- Back half of a toy robot's see-through head. It closes the head round the neck and both ears.
- Datum: x from the middle, z from the floor, depth rearward from the joint with the front half.
- Neck: a groove from z 111.7 to 114.8, 31.4 wide and 10.5 deep at its root, between flanges 34 wide and 11.8 deep.
- Ears, axis at z 139: flange 30 in diameter from x 36.4 to 38.1, then 26.8 outward. The flange has a gap 20 wide under the ear's blade, which stands up, leans 21.5 degrees rearward and takes the push.
- Front half: 4.6 mm bosses standing 0.8 over the joint at x ±23.3, z 165.4 and x ±29.3, z 122, for 2.3 x 8 screws from behind.
- Inside: a frame 57 wide and 14 deep, z 131 to 161.5; a turning disc, 39 in diameter, z 166.7 to 171.3.
- Nothing above z 180.
- Loads: 70 N down on top; 20 N inward on an ear, 38 from its axis.
- 200,000 a year.

The works must show from behind too, so this half is clear ABS, injection moulded in a polished tool. It is a dome 34.5 mm deep with 1.3 mm walls, which stiffens it against a hand on top. It parts on the joint plane.

A plate 2.8 mm thick reaches into the neck's groove. Closing the two halves clamps the head on with no screw into the neck, and the plate passes the 70 N down to the neck's lower flange.

Each ear sits in a raised ring with an opening of 27 mm. The ring's wall outside and a rib inside, from x 35.0 to 36.3, hold the ear's flange with 0.1 mm each side. The 20 N push tilts the ear with 0.76 N m. Beside its gap the flange bears on the ribs of both halves, 11.2 mm from the axis, and its far edge bears on the ring's wall at 15 mm. With the push itself, that makes about 40 N on the ribs together and 20 N on the wall.

Four wells of 4.9 mm bring the screws in from behind, with seats 2.1 mm from the joint. Recesses round the holes take the front bosses and line up the halves. A band and an oval, 0.5 mm proud, finish the top.

The model, in build123d:

```python
"""Head rear. Here y is the height above the floor, which the brief calls z, and z is the depth rearward from the joint.
Comments that list "x, z" name the height z, as the brief does."""

from functools import cache
from math import atan2, cos, radians, sin, tan
from build123d import *

WALL = 1.3
DRAFT, LOW_DRAFT, CONE = 1, 0.6, 3  # CONE is the draft of a ring whose axis lies in the parting
SHUT_OFF = 4  # draft of a notch or slot in which cavity and core shut on each other
PLAY = 0.2  # running clearance and end float
FIT = 0.1  # between mouldings that only locate each other
LEAD_IN = 0.3
RELIEF = 0.5  # height of raised panels and ridges
STAKE = 2.2
PILOT = 1.9
SCREW_HOLE = 2.6
BOSS, WELL, WELL_OUT = 4.6, 4.9, 7.2
SPIGOT = 0.8  # a boss enters the well of the other half by so much
SCREW_SEAT = SPIGOT + WALL
NECK_W, NECK_DEPTH, NECK_GROOVE = 34, 11.8, (111.7, 114.8)
HEAD = [
    (0, 112.3), (15, 112.6), (27, 114.4), (35, 119), (38.2, 127), (38.9, 139), (37.6, 151), (33.8, 161),
    (28, 169.2), (20, 175.1), (10, 178.6), (0, 179.5),
]
HEAD_MID, HEAD_DEPTH, FACE_FULL, NAPE_FULL = 139, 34.5, 2.3, 2.5
EAR_RING_R, EAR_RING_X = 16.8, 39.5
VISOR = [(12.5, 129, 3), (19.5, 122, 4), (31, 126.5, 7), (31.8, 151, 8), (23, 163.5, 8)]
RIVETS, RIVET_D = [(28.8, 134.5, 26.3), (26.8, 153, 25.8)], 4.2  # x, z, how far forward
CAP_Z, TOP_OVAL = 168, (15, 10)  # the oval is a panel, as a ring would be undercut
CHIN = [(10, 127, 0), (10, 113.2, 0), (25.5, 114.2, 8), (35.7, 119.4, 4), (35.7, 126.4, 1.7)]  # how far forward, z, radius
CHIN_W = 24.4
MOUTH_STUD = (5, 122.8)
HEAD_SCREWS = [(23.3, 165.4, 13.5), (29.3, 122, 13.5)]  # x, z, depth of the pilot
EAR_R = 13.4
EAR_FLANGE_R = 15
EAR_FLANGE_X = 36.4
EAR_KEY = 2


def slope(height, draft=DRAFT):
    return abs(height) * tan(radians(draft))


def both_sides(points):
    return [(side * x, *rest) for x, *rest in points for side in (1, -1)]


def whole(half):
    """A symmetric outline from its +x half."""
    return half + [(-x, *rest) for x, *rest in half[::-1] if x]


def oblong(x0, x1, y0, y1, r=0):
    return [(x0, y0, r), (x1, y0, r), (x1, y1, r), (x0, y1, r)]


def outline(corners, inset=0):
    """A polygon (u, v, radius), anticlockwise, with round corners, moved inward by inset."""
    points, ends = [Vector(u, v) for u, v, _ in corners], []
    for k, (point, (*_, radius)) in enumerate(zip(points, corners)):
        come, go = (point - points[k - 1]).normalized(), (points[(k + 1) % len(points)] - point).normalized()
        turn = atan2(come.cross(go).Z, come.dot(go))
        inward = Vector(-(come + go).Y, (come + go).X).normalized()
        point = point + inward * (inset / cos(turn / 2))
        way = 1 if turn > 0 else -1
        r = max(radius - way * inset, LEAD_IN) if radius else 0
        reach = r * abs(tan(turn / 2))
        ends.append((point - come * reach, point + inward * (way * r * (1 / cos(turn / 2) - 1)), point + go * reach))
    edges = []
    for arc, following in zip(ends, ends[1:] + ends[:1]):
        if (arc[0] - arc[2]).length > 1e-6:
            edges.append(Edge.make_three_point_arc(*arc))
        edges.append(Edge.make_line(arc[2], following[0]))
    return Face(Wire(edges))


def block(corners, root, tip, inset=0, edge=0, draft=DRAFT):
    """A drafted block that has the outline at the level root and narrows toward tip; inset gives the room inside it."""
    up = tip > root
    tip -= inset if up else -inset
    with BuildPart() as body:
        loft([Pos(0, 0, root) * outline(corners, inset), Pos(0, 0, tip) * outline(corners, inset + slope(tip - root, draft))], ruled=True)
        if edge and edge - inset > PLAY:
            fillet(body.edges().group_by(Axis.Z)[-1 if up else 0], edge - inset)
    return body.part


def prism(face, start, end, plane=Plane.XY):
    return plane * Solid.extrude(Pos(0, 0, start) * face, (0, 0, end - start))


def post(at, d, root, tip, draft=LOW_DRAFT):
    """A drafted round post, or the pin that cores a hole, of diameter d at its tip."""
    plane = Plane((at[0], at[1], root), x_dir=(1, 0, 0), z_dir=(0, 0, tip - root))
    if not draft:
        return Solid.make_cylinder(d / 2, abs(tip - root), plane)
    return Solid.make_cone(d / 2 + slope(tip - root, draft), d / 2, abs(tip - root), plane)


def rod(at, d, start, end, plane=Plane.XY):
    return plane * post(at, d, start, end, 0)


def turned(profile, plane=Plane.XY):
    """A profile (r, z) turned about the plane's normal."""
    return plane * Solid.revolve(Face(Wire.make_polygon([(r, 0, z) for r, z in profile])), 360, Axis.Z)


def bore(at, d, start, end, draft=0):
    """A hole with a lead-in at its start; it has the diameter d at its end."""
    lead, mouth = LEAD_IN if end > start else -LEAD_IN, d / 2 + slope(end - start, draft)
    return Pos(at[0], at[1]) * turned([(0, start), (mouth + LEAD_IN, start), (mouth, start + lead), (d / 2, end), (0, end)])


def pilot(at, start, end, d=PILOT):
    """The drafted hole that a tapping screw cuts its thread in."""
    return bore(at, d - 2 * slope(end - start, LOW_DRAFT), start, end, LOW_DRAFT)


def peg(at, d, root, tip):
    """A plain pin with a lead-in at its tip."""
    lead = LEAD_IN if tip > root else -LEAD_IN
    return Pos(at[0], at[1]) * turned([(0, root), (d / 2, root), (d / 2, tip - lead), (d / 2 - LEAD_IN, tip), (0, tip)])


def above(level):
    return Solid.make_box(400, 400, 200, Plane((-200, -200, level)))


def flange_rib(inner, flange, start, end, plane):
    """A ring rib inside a shell that is parted along its axis; it runs from start to end at the radius of the flange that it holds."""
    (r0, grow0), (r1, grow1) = ((r, (r - flange) * tan(radians(CONE))) for r in (inner, 22))
    return turned([(r0, start - grow0), (r1, start - grow1), (r1, end + grow1), (r0, end + grow0)], plane)


def screw_well(at, face, outside):
    """The counterbore, screw hole and spigot seat of a half whose joint face lies at the level face."""
    way = 1 if outside > face else -1
    return [post(at, WELL, outside, face + way * SCREW_SEAT), rod(at, SCREW_HOLE, face, outside), rod(at, BOSS + 2 * FIT, face, face + way * SPIGOT)]


def dome(half, middle, depth, fullness, inset=0):
    """A smooth half body on z = 0 that draws its outline in toward (0, middle); fullness 2 is an ellipse, 6 a soft box."""
    ring = [Vector(x, y - middle) for x, y in whole(half)]
    along = [(ring[(k + 1) % len(ring)] - ring[k - 1]).normalized() for k in range(len(ring))]
    ring = [point + Vector(-way.Y, way.X) * inset for point, way in zip(ring, along)]
    sections = []
    for angle in map(radians, range(0, 85, 7)):
        reach = (cos(angle) ** fullness + sin(angle) ** fullness) ** (-1 / fullness)
        rise = reach * sin(angle)
        size = reach * cos(angle) * (1 - 0.02 * rise)  # with draft at the seam
        points = [point * size + Vector(0, middle, rise * (depth - inset)) for point in ring]
        sections.append(Wire([Edge.make_spline(points, periodic=True)]))
    return Solid.make_loft(sections)


EAR_AXIS = Plane((0, HEAD_MID, 0), x_dir=(0, 1, 0), z_dir=(1, 0, 0))


@cache
def head_dome(inset, front):
    return dome(HEAD, HEAD_MID, HEAD_DEPTH, FACE_FULL if front else NAPE_FULL, inset)


def chin(inset):
    return prism(outline([(z, out, r) for out, z, r in CHIN[::-1]], inset), -20, 20, Plane.YZ)


@cache
def head_body(inset=0, front=False):
    r, x = EAR_RING_R - inset, EAR_RING_X - inset
    edge = 0.9 * (1 - inset / WALL) + FIT
    with BuildPart() as body:
        add(head_dome(inset, front))
        ring = turned([(0, 28), (r, 28), (r, x - edge), (r - edge, x), (0, x + slope(r - edge, CONE))], EAR_AXIS) & above(0)
        add([ring, ring.mirror(Plane.YZ)])
        if front:
            add(chin(inset) & block(oblong(-CHIN_W / 2, CHIN_W / 2, 100, 140), CHIN[0][0], 45, inset))
    return body.part


def head_ways():
    """Notches in the joint face for the neck, above and in its groove, and for the ears."""
    deep = NECK_DEPTH - WALL + FIT
    half = NECK_W / 2 - WALL + FIT + slope(deep, SHUT_OFF - LOW_DRAFT)
    return [
        block(oblong(-NECK_W / 2 - LEAD_IN, NECK_W / 2 + LEAD_IN, NECK_GROOVE[1] - 2 * FIT, 122), 0, NECK_DEPTH + LEAD_IN, draft=LOW_DRAFT),
        block(oblong(-half, half, 105, 120), 0, deep, draft=SHUT_OFF),
        *(rod((0, 0), 2 * (EAR_R + FIT), way * EAR_FLANGE_X, way * 45, EAR_AXIS) for way in (-1, 1)),
    ]


front = False

screws = both_sides(HEAD_SCREWS)
inside = [flange_rib(EAR_R - 1, EAR_FLANGE_R, EAR_FLANGE_X - FIT - WALL, EAR_FLANGE_X - FIT, EAR_AXIS)]
inside += [block(oblong(EAR_FLANGE_X - 1, EAR_RING_X, HEAD_MID - EAR_KEY / 2, HEAD_MID + EAR_KEY / 2), EAR_RING_R, EAR_R + FIT)] * front
inside += [piece.mirror(Plane.YZ) for piece in inside] + [post(at, BOSS if front else WELL_OUT, 30, 0) for at in screws]
low, high = NECK_GROOVE[0] + FIT, NECK_GROOVE[1] - 2 * FIT
with BuildPart() as head:
    add(head_body(0, front))
    panels = [prism(Face(Wire([Edge.make_ellipse(*TOP_OVAL)])), -170, -190, Plane.XZ), prism(outline(oblong(-40, 40, CAP_Z, CAP_Z + 1)), -1, 40)]
    panels += [prism(outline(whole(VISOR)), 10, 40)] * front
    add([head_dome(-RELIEF, front) & panel for panel in panels])
    if front:
        add([peg(at, RIVET_D, at[2] - 5, at[2]) for at in both_sides(RIVETS)])
    add(head_body(WALL, front).cut(*inside), mode=Mode.SUBTRACT)
    # plate that sits in the neck's groove
    plate = block(oblong(-NECK_W / 2 - 2, NECK_W / 2 + 2, low, high + 1), 0, NECK_DEPTH + 2.4, draft=LOW_DRAFT)
    add(plate - block(oblong(-30, 30, high, 125), 0, 20, draft=LOW_DRAFT))
    add(head_ways(), mode=Mode.SUBTRACT)
    if front:
        add([rod(at, BOSS, 0, -SPIGOT) for at in screws])
        add([pilot((x, y), -SPIGOT, deep) for x, y, deep in screws], mode=Mode.SUBTRACT)
        add([rod(at, STAKE + PLAY, 32, 40) for at in both_sides([MOUTH_STUD])], mode=Mode.SUBTRACT)
    else:
        add([cut for at in screws for cut in screw_well(at, 0, 30)], mode=Mode.SUBTRACT)

result = head.part
```
